- Closes the right-hand tower of a glass-lifting robot's cabinet toward the recess where the arm stands, and carries one edge of a removable cover.
- Datum: x from the machine's middle, y from the tower's front, z from the ground.
- The recess face is at x 300 from the front back to y 157, then slants to x 249.5 at y 218.
- Floor top at z 78. The front sheet's inside is at y 3. The shoulder sheet above slopes from z 820 at the front to 950 at y 150, then runs level; it is 3 mm thick.
- A shelf behind the slant has its top at z 248. Inside x 245 it comes forward to y 165, as the lid of a steel box whose side stands on the floor at x 245.
- The cover's rear face is at y 218. Four M6 screws enter from the front at x 229, z 480, 645, 810 and 860.
- A valve panel stands on the rear of the cover's support at x 238 to 241, z 575 to 920, and puts about 10 kg on it.
- Outdoor use; 30 a year.

The wall has to follow the recess, meet the sloping shoulder and offer a flat landing for the cover. One 3 mm DC01 sheet does all three: laser-cut, then bent twice, about 40° into the slant and 50° out of it. That leaves a 37 mm lip behind the cover, wide enough for the screws at x 229 and for the valve panel's edge on its back.

The top edge is cut to the shoulder's underside, so the wall can be welded along it. The lip starts at z 252, 4 mm above the shelf, which it would otherwise run into, and ends at z 939.

Below the lip a tongue carries the slant straight on by 13 mm, from the floor up to z 238, and is welded along its whole end to the box's side. If the slant stopped at x 254, where it is cut free of the lip's bend, it would leave a slot 9 mm wide and 174 mm high beside the box, through which rain can drive in. The tongue ends 2 mm under the shelf's 8 mm plate; the gap left between it and the lip, 9 mm wide and 14 mm high, is filled with sealant. So is the notch above the lip, 8 mm high, where the slant is cut back to x 254 as well.

Three millimetres would hold only three turns of an M6 thread, and the screws come out whenever the cover does. The four holes are therefore 8.7 mm, for clinch nuts pressed in from behind.

The part in OpenSCAD (millimetres):

```openscad
// Right inner wall. The tower's inner face, its chamfer, and the lip that carries the centre cover.

$fn = 96;

FORK_H = 70;
HALF_W = 500;
DEPTH = 410;
TOWER_X = 300;
CHAMFER_Y = 157;
RECESS_Y = 215;
CENTRE_X = 250;
FLOOR_T = 8;
SKIN_T = 3;
DECK_Z = FORK_H + FLOOR_T;
SHOULDER_Z = 820;
TOP_Y = 150;
TOP_Z = 950;
ROOF_Z = 970;
SKIN_LINE = [[0, DECK_Z], [0, SHOULDER_Z], [TOP_Y, TOP_Z], [RECESS_Y, TOP_Z], [DEPTH, ROOF_Z]];
SHELF_Z = 240;
MOUNT_HALF = 245;  // the side of the steel box
SHELF_TOP = SHELF_Z + FLOOR_T;
COVER_HOLES = [for (z = [480, 645, 810, 860]) [229, z]];  // batteries slide past behind the lip, up to z 471, and the nuts stay above them
CLINCH_HOLE = 8.7;
eps = 0.1;

function unit(v) = v / norm(v);
function xy(p) = [p.x, p.y];

// The arc that rounds a corner (x, y, radius) between the points before and after it.
function arc(before, corner, after) =
    let (
        c = xy(corner),
        r = corner[2],
        a = unit(xy(before) - c),
        b = unit(xy(after) - c),
        half = acos(a * b) / 2,
        centre = c + unit(a + b) * r / sin(half),
        start = c + a * r / tan(half) - centre,
        turn = (180 - 2 * half) * (cross(a, b) < 0 ? 1 : -1),
        steps = ceil($fn * abs(turn) / 360),
        from = atan2(start.y, start.x)
    )
    [for (i = [0:steps]) let (t = from + turn * i / steps) centre + r * [cos(t), sin(t)]];

// A face through corners (x, y) or (x, y, radius).
module outline(corners) {
    n = len(corners);
    polygon([
        for (i = [0:n - 1])
            each len(corners[i]) == 3
                ? arc(corners[(i + n - 1) % n], corners[i], corners[(i + 1) % n])
                : [corners[i]]
    ]);
}

// The line that runs thickness to the right of a line of straights.
function inside(line, thickness) =
    let (
        last = len(line) - 1,
        normals = [for (i = [0:last - 1]) let (w = unit(line[i + 1] - line[i])) [w.y, -w.x]]
    )
    [
        for (i = [0:last])
            let (a = normals[max(i - 1, 0)], b = normals[min(i, last - 1)])
            line[i] + (a + b) * thickness / (1 + a * b)
    ];

// A line with a radius at each of its bends.
function bent(line, radius) =
    let (last = len(line) - 1)
    [for (i = [0:last]) i == 0 || i == last ? line[i] : [line[i].x, line[i].y, radius]];

// The section of a sheet that lies to the right of line; all bends turn left and have an inside radius of one thickness.
module folded(line, thickness) {
    near = bent(line, thickness);
    far = bent(inside(line, thickness), 2 * thickness);
    outline(concat(near, [for (i = [len(far) - 1:-1:0]) far[i]]));
}

// The height of the roof's underside.
function under_roof(y) =
    let (line = inside(SKIN_LINE, SKIN_T), a = line[3], b = line[4])
    a.y + (b.y - a.y) * (y - a.x) / (b.x - a.x);

// What the skin encloses, seen from the side.
module tower_profile() {
    skin = inside(SKIN_LINE, SKIN_T);
    outline([
        skin[0],
        [skin[1].x, skin[1].y, SKIN_T],
        [skin[2].x, skin[2].y, SKIN_T],
        [skin[3].x, skin[3].y, 2 * SKIN_T],
        [DEPTH, under_roof(DEPTH)],
        [DEPTH, DECK_Z]
    ]);
}

lip_y = RECESS_Y + SKIN_T;
top = TOP_Z - SKIN_T;
line = [[TOWER_X, SKIN_T], [TOWER_X, CHAMFER_Y], [CENTRE_X - 0.5, lip_y], [CENTRE_X - 38, lip_y]];
tongue = [
    for (x = [CENTRE_X + 20, MOUNT_HALF + 0.7])
        [x, CHAMFER_Y + (TOWER_X - x) * (lip_y - CHAMFER_Y) / (TOWER_X - line[2].x)]
];  // straight on in the slant, to a weld on the box's side

// Frees the lip's end from height z up, over 200.
module relief(z) {
    translate([CENTRE_X + 4, lip_y - 5.4, z])
        rotate([0, 0, atan2(lip_y - CHAMFER_Y, line[2].x - TOWER_X)])
            translate([0, -50, 0])
                cube([100, 100, 200]);
}

difference() {
    union() {
        difference() {
            intersection() {
                translate([0, 0, DECK_Z])
                    linear_extrude(ROOF_Z - DECK_Z)
                        folded(line, SKIN_T);
                rotate([90, 0, 90])
                    linear_extrude(HALF_W)
                        tower_profile();
            }
            relief(SHELF_TOP + 4 - 200);
            relief(top - 8);
        }
        translate([0, 0, DECK_Z])
            linear_extrude(SHELF_Z - 2 - DECK_Z)  // stays under the shelf
                folded(tongue, SKIN_T);
    }
    for (p = COVER_HOLES)
        translate([p[0], lip_y - eps, p[1]])
            rotate([-90, 0, 0])
                cylinder(d = CLINCH_HOLE, h = SKIN_T + 2 * eps);
}
```
